A printer's axis slides up and down an upright 8 mm rod, and this piece holds the ball bearings, 13 x 5 mm with 4 mm bore and 0.8 mm washers, that locate it there in both horizontal directions, against up to 22 N along the axis. From the rod's axis, with x pointing outward and z up from the axis's own plane, two side plates with inner faces at y = ±7 and top edges at z = 24 bolt through it with M4 at x = ±10, z = 19.5. A motor stands at x = 15, other parts fill the space below z = 14, and nothing may rise above z = 45. We need 100 a year for indoor machines.

Three rollers are the fewest that locate a round rod both ways. Two stand at 45° on the outer side, where the motor leaves little room, and one faces them from the inner side. An inward push of 22 N puts 22 / (2 × cos 45°) = 16 N on each slanted roller.

The single roller sets the grip. Its bolt runs in slots 1.2 mm longer than a plain hole, so it can be pushed against the rod and tightened. The fork has 0.2 mm of play, which the bolt closes.

A 14 mm block fits between the side plates. Above them, from z = 24.5, a deck 3.5 mm thick spreads out to carry the lugs. The rollers sit at z = 33 and the lugs end at 40. Webs brace the 4 mm slanted lugs against the fork.

With lugs at three angles, printing in ABS is the simple way. It's built lugs up, with support under the overhanging deck.

CAD program (CadQuery, mm):

```python
"""Three-roller Z plate."""

import math
import cadquery as cq

ROD_D = 8
ROD_HEIGHT = 40
Z_ROD_HOLE = 10  # round the printer's upright 8 mm guide rods
M4_HOLE = 4.4
LEAD_IN = 0.4
WASHER_T = 0.8
ROLLER_D, ROLLER_W = 13, 5  # 624 bearing
ROLLER_REACH = (ROD_D + ROLLER_D) / 2  # from a rod's axis to its roller's
ROLLER_SEAT = ROLLER_W / 2 + WASHER_T  # from a roller's middle to the face that it is bolted to
TRAP_W = 14
TRIPLE_ROLLER_Z = 33
TRIPLE_ANGLE = 45
TRIPLE_BOLT_X, TRIPLE_BOLT_Z, ARM_H, TRIPLE_DECK = 10, 19.5, 9, (24.5, 28)
FORK_LUG_W, FORK_LUG_Y, SLANT_LUG_W, SLANT_LUG_T, ROLLER_ROOM = 10, 14, 10, 4, 14.5
GRIP_SLOT, FORK_PLAY = 1.2, 0.2
FORK_CHEEK_Y = ROLLER_SEAT + FORK_PLAY / 2
Y, Z = cq.Vector(0, 1, 0), cq.Vector(0, 0, 1)
SIDES = (-1, 1)


def hole(at, way, depth, d=M4_HOLE):
    """A through hole with a lead-in at both mouths."""
    r = d / 2
    profile = [
        (0, 0),
        (0, r + LEAD_IN),
        (LEAD_IN, r),
        (depth - LEAD_IN, r),
        (depth, r + LEAD_IN),
        (depth, 0),
    ]
    return (
        cq.Workplane(cq.Plane(at, way, Z))
        .polyline(profile)
        .close()
        .revolve(360, (0, 0, 0), (1, 0, 0))
    )


def triple_axle():
    """Seat and direction of a slanted roller on a three-roller Z plate."""
    s, c = math.sin(math.radians(TRIPLE_ANGLE)), math.cos(math.radians(TRIPLE_ANGLE))
    way = cq.Vector(s, -c, 0)
    return cq.Vector(ROLLER_REACH * c, ROLLER_REACH * s, TRIPLE_ROLLER_Z) - way * ROLLER_SEAT, way


half = TRIPLE_BOLT_X + ARM_H / 2
back = -ROLLER_REACH - FORK_LUG_W / 2
lug_h = ROD_HEIGHT - TRIPLE_DECK[0]
arm_z = TRIPLE_BOLT_Z - ARM_H / 2

seat, way = triple_axle()
along = Z.cross(way) * (SLANT_LUG_W / 2)
corner, front = seat + along, seat - along
outer, rear = corner - way * SLANT_LUG_T, front - way * SLANT_LUG_T

plate = (
    cq.Workplane("XY", origin=(0, 0, arm_z))
    .moveTo((back + half) / 2, 0)
    .rect(half - back, TRAP_W)
    .extrude(TRIPLE_DECK[0] - arm_z)
)

deck = [(half, TRAP_W / 2), (corner.x, corner.y), (0, FORK_LUG_Y - 3), (back, FORK_LUG_Y - 3)]
plate = plate.union(
    cq.Workplane("XY", origin=(0, 0, TRIPLE_DECK[0]))
    .polyline(deck + [(x, -y) for x, y in reversed(deck)])
    .close()
    .extrude(TRIPLE_DECK[1] - TRIPLE_DECK[0])
)

# A web braces each slanted lug against the fork
slant_lug = [
    (corner.x, corner.y),
    (outer.x, outer.y),
    (rear.x, rear.y),
    (-ROLLER_REACH, rear.y),
    (-ROLLER_REACH, FORK_CHEEK_Y),
    (front.x, front.y),
]
lugs = (
    cq.Workplane("XY", origin=(0, 0, TRIPLE_DECK[0]))
    .moveTo(-ROLLER_REACH, (FORK_CHEEK_Y + FORK_LUG_Y) / 2)
    .rect(FORK_LUG_W, FORK_LUG_Y - FORK_CHEEK_Y)
    .extrude(lug_h)
    .polyline(slant_lug)
    .close()
    .extrude(lug_h)
    .faces(">Z")
    .edges()
    .chamfer(1)
)
plate = plate.union(lugs).union(lugs.mirror("XZ"))

plate = plate.cut(cq.Workplane("XY").circle(Z_ROD_HOLE / 2).extrude(ROD_HEIGHT))
fork_axle = (-ROLLER_REACH, 0, TRIPLE_ROLLER_Z)
plate = plate.cut(
    cq.Workplane("XZ", origin=fork_axle).circle(ROLLER_ROOM / 2).extrude(FORK_CHEEK_Y, both=True)
)

# The straight roller is pushed against the upright rod along this slot; its bolt closes the fork's play with 85 N, and then keeps the grip
plate = plate.cut(
    cq.Workplane("XZ", origin=fork_axle)
    .slot2D(GRIP_SLOT + M4_HOLE, M4_HOLE)
    .extrude(FORK_LUG_Y, both=True)
)
slot_room = cq.selectors.BoxSelector(
    (-ROLLER_REACH - M4_HOLE, -FORK_LUG_Y - 1, TRIPLE_ROLLER_Z - 3),
    (-ROLLER_REACH + M4_HOLE, FORK_LUG_Y + 1, TRIPLE_ROLLER_Z + 3),
    boundingbox=True,
)
plate = plate.edges(slot_room - cq.selectors.ParallelDirSelector(Y)).chamfer(LEAD_IN)

slant_hole = hole(seat, way * -1, SLANT_LUG_T)
slant_room = (
    cq.Workplane(cq.Plane(seat, Z, way)).circle(ROLLER_ROOM / 2).extrude(2 * ROLLER_SEAT)
)
for tool in (slant_hole, slant_room):
    plate = plate.cut(tool).cut(tool.mirror("XZ"))
for side in SIDES:
    plate = plate.cut(
        hole(cq.Vector(side * TRIPLE_BOLT_X, -TRAP_W / 2, TRIPLE_BOLT_Z), Y, TRAP_W)
    )

result = plate
```
